- Job: stiffen the flat floor of a dry underwater hull, and carry a tray of valves and electronics, about 30 kg over four places.
- Datum: the hull's centre line, on the inner face of the floor.
- Floor: 5 mm steel sheet. The side walls' inner faces are at ±295, with an inside bend radius of 6 at their feet.
- Supports stand about 200 mm apart along the hull.
- Tray: 5 mm thick, held by M8 x 16 screws at -145 and +62 across the hull. Screw heads 8 mm high hang under it.
- Load: 10 m of water outside, 0.098 MPa on the floor.
- Inside a closed, painted hull.
- 120 a year.

Each support carries a 200 mm strip of floor: 0.098 × 200 = 19.6 N/mm over 590 mm. A 20 x 25 bar of S355, welded on edge, works with the sheet as a T-section. Its weakest place is the tapped hole at +62, where the moment is 815 N m and the stress about 275 MPa, against a yield of 345 for S355 over 16 mm thick. That is enough, but not generous.

The 25 mm height also clears the screw heads under the tray. The bar is 570 long, so its ends stay 4 mm short of the bends in the floor sheet.

Both M8 threads are 14 deep; a 16 mm screw through the tray uses 11. Every bar has both holes, so one drilling jig and one piece serve all places. Sawn flat bar needs no other machining.

CAD program (CadQuery, mm):

```python
"""Floor rib."""

import cadquery as cq

PITCHES = {3: 0.5, 4: 0.7, 5: 0.8, 6: 1, 8: 1.25, 10: 1.5, 12: 1.75, 16: 2}  # ISO coarse threads
RIB_W, RIB_H, RIB_L = 20, 25, 570
BOGIE_X = 198
RIB_XS = (-BOGIE_X, 0, BOGIE_X, 400)
TRAY_SCREWS = [(RIB_XS[0], 62), (RIB_XS[1], 62), (RIB_XS[2], -145), (RIB_XS[3], -145), (RIB_XS[3], 62)]


def tapped(d, depth, pitch=None):
    """A blind tapped hole below z = 0, with the run-out and the point of its drill."""
    pitch = pitch or PITCHES[d]
    core, end = round(d - pitch + 0.01, 1) / 2, depth + 2.5 * pitch
    return (
        cq.Workplane("XZ")
        .polyline([(0, 0), (0, -end - 0.6 * core), (core, -end), (core, -depth), (d / 2, -depth), (d / 2, 0)])
        .close()
        .revolve(360, (0, 0, 0), (0, 1, 0))
    )


rib = cq.Workplane("XY").box(RIB_W, RIB_L, RIB_H, centered=(True, True, False))
for y in sorted({y for _, y in TRAY_SCREWS}):
    rib = rib.cut(tapped(8, 14).translate((0, y, RIB_H)))

result = rib
```
